On a climbing robot each wheel's motor lies along the body's flank, in the rain, and needs a cover that also cools it.

Datum: wheel axle's centre in the drive; x to the robot's end, y outboard, z off the wall.
- Motor: 32 mm diameter on an axis at y 0, z 9.75, from x -45 to -103; then a 30 mm brake to -117, with a 1 mm chamfer round its end. It hangs on a plate whose face is at x -45, and gives off up to 20 W.
- A soft thermal pad, 50 x 14 x 0.75 mm and 3 W/m K, works best squeezed to 0.4.
- Base plate: z -25, M3 from below at x -88 and -56, y 6.
- Flat lid on the inboard side at y -17, with M3 at x -88 and -56, z -20.5. The leads leave through it at x -106, z -14.
- A neighbour starts at x -121.
- 120 a year.

Heat decides the material. The round motor touches the flat pad over only some 7 mm of its width, so 20 W costs about 10 K there, and the wall behind must spread the heat. The housing is therefore 6061, milled from a block, and stands flat on the base plate as a second way out for the heat.

It is a box open toward the lid and the motor plate, so it slides over the motor from outboard. Liquid gasket on both joints keeps the rain out. The outboard wall is 1.6 mm thick and stands 0.4 mm off the motor, which sets the pad's squeeze. The other walls are 2 mm. The roof clears the motor by 0.25 mm, and the end wall clears the brake by 1 mm. In the rounded corner between them the brake's chamfer leaves about 0.45 mm.

Two bosses of 9 x 9 mm run across the floor, and each takes a foot screw and a lid screw. Below the motor almost 17 mm stay free for the leads, almost 10 over the bosses. Inside corners have a radius of 4.2 mm for a long cutter.

The model, in build123d:

```python
"""Motor housing left."""

from build123d import *

PITCH = {2.5: 0.45, 3: 0.5, 4: 0.7, 5: 0.8, 6: 1, 8: 1.25}  # ISO 261 coarse
BASE_Z = 17
BASE_T = 3
FLOOR = BASE_Z + BASE_T  # top of the base plate
AXLE_Z = 45
CASE_BACK = -41
CASE_HALF = 17
CASE_FOOT = FLOOR - AXLE_Z
PLATE_T = 4
HOUSING_END, HOUSING_TOP, HOUSING_OUT, HOUSING_T, HOUSING_BACK, HOUSING_EDGE = -120, 28, 18, 2, 1.6, 3
HOUSING_R, HOUSING_BOSS, HOUSING_THREAD = 4.2, 9, 7
HOUSING_BOSS_X = (-88, -56)
HOUSING_FEET, HOUSING_LID_SCREWS = [(x, 6) for x in HOUSING_BOSS_X], [(x, CASE_FOOT + HOUSING_BOSS / 2) for x in HOUSING_BOSS_X]
UP, DOWN = (0, 0, 1), (0, 0, -1)


def at(point, z=UP, x=None):
    """A place whose z points along z, and x along x."""
    return Location(Plane(origin=point, z_dir=z, x_dir=x or ((0, 0, 1) if abs(z[0]) > 0.99 else (1, 0, 0))))


def block(x0, x1, y0, y1, z0, z1, mode=Mode.ADD):
    with Locations(((x0 + x1) / 2, (y0 + y1) / 2, (z0 + z1) / 2)):
        Box(abs(x1 - x0), abs(y1 - y0), abs(z1 - z0), mode=mode)


def section(*points):
    """Half of a round piece's section, as (radius, z), for revolving about z."""
    return Plane.XZ * Face(Wire.make_polygon([Vector(r, z) for r, z in points]))


def bore(places, d, depth, point=False):
    """Holes that run from each place down its z; point leaves the drill's cone."""
    with Locations(*places):
        add(Solid.revolve(section((0, 0), (d / 2, 0), (d / 2, -depth), (0, -depth - 0.3 * d * point)), 360, Axis.Z), mode=Mode.SUBTRACT)


def drilled_depth(d, depth):
    return depth + 2 * PITCH[d]


def tapped(places, d, depth):
    """Blind threads, with the tap drill's extra depth."""
    bore(places, d - PITCH[d], drilled_depth(d, depth), point=True)
    bore(places, d, depth)


def rounded_polygon(corners):
    with BuildSketch(mode=Mode.PRIVATE) as shape:
        Polygon(*(c[:2] for c in corners), align=None)
        for x, y, r in corners:
            if r:
                fillet(shape.vertices().sort_by_distance((x, y, 0))[0], r)
    return shape.sketch


hand = 1

start, end, roof, floor, boss_top = CASE_BACK - PLATE_T, HOUSING_END + HOUSING_T, HOUSING_TOP - HOUSING_T, CASE_FOOT + HOUSING_T, CASE_FOOT + HOUSING_BOSS
bosses = [(x + s * HOUSING_BOSS / 2, z, r) for x in HOUSING_BOSS_X for s, z, r in ((-1, floor, HOUSING_R), (-1, boss_top, 2), (1, boss_top, 2), (1, floor, HOUSING_R))]
with BuildPart() as housing:
    block(HOUSING_END, start, -CASE_HALF, HOUSING_OUT, CASE_FOOT, HOUSING_TOP)
    fillet(housing.edges().filter_by(Axis.Z).group_by(Axis.X)[0].sort_by(Axis.Y)[-1], HOUSING_EDGE)
    with BuildSketch(Plane.XZ.offset(CASE_HALF)):
        add(rounded_polygon([(start, roof, 0), (end, roof, HOUSING_R), (end, floor, HOUSING_R), *bosses, (start, floor, 0)]))
    extrude(amount=HOUSING_BACK - HOUSING_OUT - CASE_HALF, mode=Mode.SUBTRACT)
    tapped([at((x, y, CASE_FOOT), DOWN) for x, y in HOUSING_FEET], 3, HOUSING_THREAD - 1)
    tapped([at((x, -CASE_HALF, z), (0, -1, 0)) for x, z in HOUSING_LID_SCREWS], 3, HOUSING_THREAD)
    if hand < 0:
        mirror(about=Plane.XZ, mode=Mode.REPLACE)

result = housing.part
```
